- Covers the right-hand cooling-air outlet in the top of a small drone.
- Fills a plain-edged opening in a PC-ABS shell 1.05 mm thick. Corners in plan (x, y, radius), from a datum on the drone's centre line: (15.6, 104, 2), (19.5, 111, 2), (25.7, 110.4, 1.6), (25.7, 94, 2.5), (21, 80.5, 2), (16.2, 84, 5).
- Its outer face continues the shell's curved skin, supplied as a surface.
- The shell has no screw holes or catches here.
- Warm air leaves upward. No gap may be wider than 6 mm, to keep fingers off the boards.
- Load: a fingertip. Outdoors, 0 to 40 °C.
- 500,000 a year.

The outline and the outer surface are given, so what is left to choose is thickness, slots and fit. I mould it in PC-ABS, like the shell, bond it in, and let the parting line follow the skin.

Three slots, each 5.2 mm long in y, are centred at y = 88, 96.5 and 105. They stay under the 6 mm limit and leave two cross bars 3.3 mm wide. A rim at least 1.1 mm wide runs round them.

The piece is 1.9 mm deep, measured straight down. Most of the skin here slopes at 40 to 45°, which makes the piece about 1.4 mm thick, so it stands only 0.3 to 0.4 mm past the shell's inner face; along the nearly level outer edge it stands about 0.85 mm past. It sits 0.03 mm off the opening on five sides, close enough to locate itself in plan while the bond sets. Nothing in the plain-edged opening stops it in depth, so shell and louvre must lie face down in a nest shaped to the skin until the bond has set. On the straight outer side the gap is 0.5 mm, because the gate is there and its cut-off stub must not hold the piece out of place.

CAD program (CadQuery, mm):

```python
"""Outlet louvre right."""

import math
import cadquery as cq

DRAFT = 0.75
SEATED, GATE_ROOM = 0.03, 0.5  # gaps round a bonded insert: at its seat, and at its gate's stub
HULL_HALF, HULL_TAPER, WAIST = 27.2, 0.02, 3.7  # half width at y = 0, its loss per mm, height of the widest line
TAIL = 121
SEAM_NOSE, SEAM_FALL, SEAM_TAIL = 30, 0.155, 14.5  # the top shell's rim
TOP_ROWS = [(0.5, 33.5, 14, 32), (1.5, 35, 14, 33), (4.5, 36.1, 14, 33.5), (12, 36.6, 14.5, 33), (28, 36.6, 16.5, 31), (50, 35.8, 17, 28), (75, 34, 16.5, 24.5), (92, 31.8, 16, 22), (104, 29, 15.5, 20.6), (114, 25.4, 15.5, 19.5), (119.5, 22.9, 15.5, 18.3), (TAIL, 21.4, 15.2, 17.2)]
EAR_ROWS = [(17, 78, 119.5, 22.4), (26, 87, 119, 22), (33, 94, 116.5, 20.7), (37, 99, 113.5, 19.3), (38.2, 102, 111, 17.5)]
OUTLET = [(15.6, 104, 2), (19.5, 111, 2), (25.7, 110.4, 1.6), (25.7, 94, 2.5), (21, 80.5, 2), (16.2, 84, 5)]
OUTLET_SLOTS, LOUVRE_T = (88, 96.5, 105), 1.9


def slope(degrees):
    return math.tan(math.radians(degrees))


def flank(y, z):
    """Half width of the hull."""
    return HULL_HALF - HULL_TAPER * y - slope(DRAFT) * abs(z - WAIST)


def seam(y):
    return max(SEAM_NOSE - SEAM_FALL * y, SEAM_TAIL)


def fitted(corners):
    """Each corner's point, the ways to its neighbours, and its radius, made smaller where a side is too short for it."""
    points, count = [cq.Vector(c[0], c[1]) for c in corners], len(corners)
    ways = [((points[k - 1] - p).normalized(), (points[(k + 1) % count] - p).normalized()) for k, p in enumerate(points)]
    tangents = [math.tan(u.getAngle(v) / 2) for u, v in ways]
    backs = [(c[2] if len(c) > 2 else 0) / t for c, t in zip(corners, tangents)]
    shares = [min(1, 0.94 * (points[(k + 1) % count] - points[k]).Length / (backs[k] + backs[(k + 1) % count] + 1e-9)) for k in range(count)]
    return [(p, u, v, b * t * min(shares[k - 1], shares[k]), t) for k, (p, (u, v), b, t) in enumerate(zip(points, ways, backs, tangents))]


def outline(corners, place):
    """A closed wire of lines and arcs."""
    edges, ends, at = [], [], lambda p: place(p.x, p.y)
    for p, u, v, radius, tangent in fitted(corners):
        a, b = p + u * (radius / tangent), p + v * (radius / tangent)
        ends.append((a, p + (u + v).normalized() * (radius * (math.hypot(1, 1 / tangent) - 1)) if radius else None, b))
    for k, (a, middle, b) in enumerate(ends):
        if middle is not None:
            edges.append(cq.Edge.makeThreePointArc(at(a), at(middle), at(b)))
        edges.append(cq.Edge.makeLine(at(b), at(ends[(k + 1) % len(ends)][0])))
    return cq.Wire.assembleEdges(edges)


def normals(corners):
    """The outward normal of the side that starts at each corner."""
    sides = list(zip(corners, corners[1:] + corners[:1]))
    hand = math.copysign(1, sum(a[0] * b[1] - a[1] * b[0] for a, b in sides))
    return [cq.Vector(b[1] - a[1], a[0] - b[0]).normalized() * hand for a, b in sides]


def inset(corners, gaps):
    """The outline with each side moved inward."""
    gaps = gaps if isinstance(gaps, list) else [gaps] * len(corners)
    out, ns = [], normals(corners)
    for k, (p, _, _, radius, _) in enumerate(fitted(corners)):
        m, n, g, h = ns[k - 1], ns[k], gaps[k - 1], gaps[k]
        turn = m.x * n.y - m.y * n.x
        side = cq.Vector(corners[k][0] - corners[k - 1][0], corners[k][1] - corners[k - 1][1])
        if radius:
            radius = max(radius - math.copysign(1, side.dot(n)) * (g + h) / 2, 0.2)
        out.append((p.x - (g * n.y - h * m.y) / turn, p.y - (h * m.x - g * n.x) / turn, radius))
    return out


def symmetric(half):
    return half + [(-c[0], *c[1:]) for c in half[::-1] if c[0]]


def prism(corners, start, end):
    """An upright extrusion from start to end."""
    wire = outline(corners, lambda a, b: cq.Vector(a, b, start))
    return cq.Workplane(obj=cq.Solid.extrudeLinear(wire, [], cq.Vector(0, 0, end - start)))


def between(rows, station):
    """The row at that station, on curves that pass through the given rows and never overshoot them."""
    k = min(max(sum(r[0] <= station for r in rows) - 1, 0), len(rows) - 2)
    rate = lambda i, j: (rows[i + 1][j] - rows[i][j]) / (rows[i + 1][0] - rows[i][0])
    eased = lambda p, q: 2 * p * q / (p + q) if p * q > 0 else 0
    lean = lambda i, j: eased(rate(max(i - 1, 0), j), rate(min(i, len(rows) - 2), j))
    h = rows[k + 1][0] - rows[k][0]
    t = (station - rows[k][0]) / h
    return (station, *((1 + 2 * t) * (1 - t) ** 2 * rows[k][j] + t * (1 - t) ** 2 * h * lean(k, j) + t * t * (3 - 2 * t) * rows[k + 1][j] + t * t * (t - 1) * h * lean(k + 1, j) for j in range(1, len(rows[0]))))


def flow(rows, section, axis, count=16):
    """A smooth body along axis "x" or "y" through the section of each row."""
    first, last = rows[0][0], rows[-1][0]
    at = lambda s: section(*between(rows, min(max(s, first), last)))
    fine = [first + (last - first) * k / 240 for k in range(241)]
    shapes = [at(s) for s in fine]
    run = [0]
    for a, b in zip(shapes, shapes[1:]):
        run.append(run[-1] + math.hypot(fine[1] - fine[0], max(math.dist(p[:2], q[:2]) for p, q in zip(a, b))))
    stations = [between(list(zip(run, fine)), run[-1] * k / (count - 1))[1] for k in range(count)]
    place = lambda s: (lambda a, b: cq.Vector(s, a, b)) if axis == "x" else (lambda a, b: cq.Vector(a, s, b))
    return cq.Workplane(obj=cq.Solid.makeLoft([outline(at(s), place(s)) for s in stations]))


def top_section(y, crown, half, shoulder):
    low = seam(y) - 4
    return symmetric([(flank(y, low), low), (flank(y, shoulder), shoulder, 3), (half, crown - 0.7, 2.4), (0, crown, 90)])


def ear_section(x, front, back, top):
    return [(front, SEAM_TAIL - 3), (back, SEAM_TAIL - 3), (back - 0.5, top, 2.2), (front + 0.5, max(top - 0.7, SEAM_TAIL + 2.6), 1.8)]


top_skin = flow(TOP_ROWS, top_section, "y", count=30)
ear_skin = flow(EAR_ROWS, ear_section, "x", count=10)


def under_outlet(depth, gap):
    """What lies that deep under the skin, within an outlet's outline."""
    column = prism(inset(OUTLET, gap), SEAM_TAIL + 0.6, 40)
    return top_skin.intersect(column).union(ear_skin.intersect(column)).translate((0, 0, -depth))


louvre = under_outlet(0, [SEATED, SEATED, GATE_ROOM, SEATED, SEATED, SEATED])
louvre = louvre.cut(under_outlet(LOUVRE_T, -0.3))
opening = prism(inset(OUTLET, [1.3, 1.3, 1.1 + GATE_ROOM, 1.3, 1.3, 1.3]), 0, 45)
for y in OUTLET_SLOTS:
    band = cq.Workplane("XY", origin=(0, y - 2.6, 0)).box(40, 5.2, 45, centered=False)
    louvre = louvre.cut(opening.intersect(band))

result = louvre
```
